We need the lid for the filter basket of a pool robot, 20,000 a year. The owner lifts lid and basket out together with one hand, with up to 20 N of wet leaves and sand inside, then opens the lid without tools. Heights are from the basket's rim. The rim is 232 × 102 mm outside, the basket's inside 223.6 × 93.6 mm.

On each end wall are two ramped lugs, 4 mm either side of the middle, with undersides 17 mm below the rim and tips 117.1 mm from the basket's centre. The robot's shut hatch is about 52 mm above the rim and should keep the basket from floating up. Water must leave through the lid too, past a 208 × 82 mm filter mesh welded under it. Chlorinated water, 5 to 35 °C.

Latches that flex at every emptying suit polypropylene, which also stands chlorine and welds to a PP mesh. Lid, latches and handle are one moulding.

The plate is 2.2 mm thick and covers the rim. A 7 mm deep collar drops inside the basket with 0.2 mm play and centres it. Eight windows of 46 × 30 mm open about 10,900 mm² to the mesh, which overlaps them by 3 mm all round. A rib 10 mm high runs along the strip between the two rows.

At each end a 2 mm thick arm, 30 mm wide, hangs 24 mm down, and its window catches the lugs by about 0.8 mm, as the arm's draft takes 0.15 mm. Opening strains it by 1.5 × 2 × 0.8 / 17² = 0.8%.

The handle is 100 mm long with an 80 × 22 mm finger hole. Its top is 51 mm above the rim, just under the shut hatch, so the hatch holds the basket down without a catch of its own.

CAD program (CadQuery, mm):

```python
"""Basket lid. A latch at each end makes the handle lift the basket too. The shut hatch stands just over the handle, and so keeps the basket from floating up."""

import math
import cadquery as cq

DRAFT = 1
BASKET_L = 228
BASKET_W = 98
BASKET_R = 12
BASKET_TOP = 156
BASKET_T = 2.2
BASKET_DRAFT = 1.5
HANDLE_TOP = 207
LATCH_W = 30
LATCH_T = 2
LATCH_L = 24
LATCH_CATCH = 17
LATCH_X = BASKET_L / 2 + 2.2


def rounded_outline(length, width, radius, grow=0):
    return cq.Sketch().rect(length + 2 * grow, width + 2 * grow).vertices().fillet(radius + grow)


def drafted(length, width, radius, at, height, draft=DRAFT, grow=0):
    """A round-cornered block that narrows from its face at `at`, upward or downward."""
    near = rounded_outline(length, width, radius, grow)
    far = rounded_outline(length, width, radius, grow - abs(height) * math.tan(math.radians(draft)))
    return (
        cq.Workplane("XY", origin=at)
        .placeSketch(near, far.moved(cq.Location(cq.Vector(0, 0, height))))
        .loft(ruled=True)
    )


latch_window = cq.Workplane("XY", origin=(LATCH_X - 0.5, 0, -LATCH_CATCH - 0.1)).box(
    50.5, 13, LATCH_CATCH + 0.1 - 9, centered=(False, True, False)
)
latch = drafted(LATCH_T, LATCH_W, 0.5, (LATCH_X + LATCH_T / 2, 0, 0), -LATCH_L, 0.5).cut(latch_window)

lid_finger_hole = (
    cq.Workplane("XZ", origin=(0, 0, BASKET_T + 24))
    .rect(80, 22)
    .extrude(5, both=True)
    .edges("|Y")
    .fillet(8)
)

skirt = drafted(BASKET_L, BASKET_W, BASKET_R, (0, 0, 0), -7, BASKET_DRAFT, -0.2 - BASKET_T).cut(
    drafted(BASKET_L, BASKET_W, BASKET_R, (0, 0, 0), -7, -DRAFT, -BASKET_T - 2.2)
)

window = drafted(46, 30, 4, (0, 0, 0), BASKET_T, -2).val()
windows = cq.Workplane("XY").rarray(52, 46, 4, 2).eachpoint(lambda loc: window.moved(loc))

handle = drafted(100, 3.6, 1, (0, 0, BASKET_T), HANDLE_TOP - BASKET_TOP - BASKET_T, 0.5).cut(lid_finger_hole)

lid = (
    drafted(BASKET_L, BASKET_W, BASKET_R, (0, 0, 0), BASKET_T, 2, 2)
    .union(drafted(2 * (LATCH_X + LATCH_T), LATCH_W, 0.5, (0, 0, 0), BASKET_T, 2))
    .union(latch)
    .union(latch.mirror("YZ"))
    .union(skirt)
    .cut(windows)
    .union(drafted(BASKET_L, 2.4, 0.8, (0, 0, BASKET_T), 10))
    .union(handle)
)

result = lid
```
